This part blanks an unused expansion slot at the back of a server. There are seven per machine, so 21,000 a year. It replaces a PCIe low-profile bracket, 18.42 mm wide and 79.2 mm long, at 20.32 mm pitch.

Measure from the rear panel's inner face and the top of its shelf. The window behind the cover is 12 mm wide and runs from 7.5 to 71.5 mm below the shelf. The lower tip drops into a gap between panel and a floor tab, which leans away from the panel: the gap is about 1.35 mm at the tip's end and widens upwards. The shelf runs 15 mm rearwards and has a 2.6 mm locating hole 11.5 mm back. A flat strip clamps everything down with M3 screws in some of the threads 7.5 mm back, 8.2 mm to the right of each slot's middle, plus one 9.5 mm to the left of the first. Warm air should leave through the cover, but fingers and radio noise shouldn't get through.

The bracket standard fixes the outline, so my choices are sheet, vents and location. I use 0.8 mm galvanised steel, which enters the 1.35 mm gap freely and suits a progressive die at 21,000 a year.

The plate overlaps its 12 mm window by 3.2 mm each side. Below, it narrows to a 10.2 mm tongue for the floor gap. The top folds rearwards into a flange, with a notch 3.6 mm wide in each edge for the clamping screws. A 2.4 mm peg, half-sheared 0.45 mm out of the flange, drops into the shelf's hole and keeps the cover square without a loose part.

Twenty hexagons, 4.4 mm across flats, give about 335 mm² for air. They are too small for a finger and keep 1.6 mm webs, twice the sheet's thickness, so the die's punches stay sound. A small cross-shaped opening is cut in the flange.

The model, in CadQuery:

```python
"""Slot cover."""

from math import cos, radians
import cadquery as cq

SIDES = (-1, 1)

PANEL_Y = -306
SLOT_COVER = (18.42, 79.2)
SLOT_T = 0.8
FLANGE_Y, SLOT_PEG_Y, SLOT_PEG = PANEL_Y - 7.5, -11.5, (2.4, 0.45)


def field(u, v, columns, rows, pitch):
    return [(u + (i + j % 2 / 2) * pitch, v + j * pitch * cos(radians(30))) for j in range(rows) for i in range(columns)]


(width, length), t = SLOT_COVER, SLOT_T
end = SLOT_PEG_Y - 2.5

# A bent strip of sheet
cover = (
    cq.Workplane("YZ")
    .moveTo(0, -10)
    .lineTo(0, -t)
    .tangentArcPoint((-t, 0), relative=False)
    .lineTo(end, 0)
    .lineTo(end, t)
    .lineTo(-t, t)
    .tangentArcPoint((t, -t), relative=False)
    .lineTo(t, -10)
    .close()
    .extrude(6, both=True)
)

flange = (
    cq.Workplane("XY")
    .center(0, (end - 3) / 2)
    .rect(width, -3 - end)
    .extrude(t)
)
clamps = (
    cq.Workplane("XY")
    .pushPoints([(s * width / 2, FLANGE_Y - PANEL_Y) for s in SIDES])
    .rect(5.6, 3.6)
    .extrude(t)
)
cover = cover.union(flange).cut(clamps)  # the retainer's screws clamp here

side = [(width / 2, -2), (width / 2, 11.5 - length), (5.1, 7.4 - length), (5.1, -length)]
plate = cq.Workplane("XZ").polyline(side + [(-x, z) for x, z in reversed(side)]).close().extrude(-t)
cover = cover.union(plate)

for size in ((5.6, 1.4), (1.4, 6)):
    cover = cover.cut(cq.Workplane("XY").center(0, -5.8).rect(*size).extrude(t))

peg = cq.Workplane("XY").center(0, SLOT_PEG_Y).circle(SLOT_PEG[0] / 2).extrude(-SLOT_PEG[1])
cover = cover.union(peg).cut(peg.translate((0, 0, t)))  # half-sheared peg

vents = (
    cq.Workplane("XZ", origin=(0, -1, 0))
    .pushPoints([(v, u) for u, v in field(-66.5, -2.6, 10, 2, 6)])
    .polygon(6, 4.4 / cos(radians(30)))  # hexagons, 4.4 across flats
    .extrude(-(t + 2))
)

result = cover.cut(vents)
```
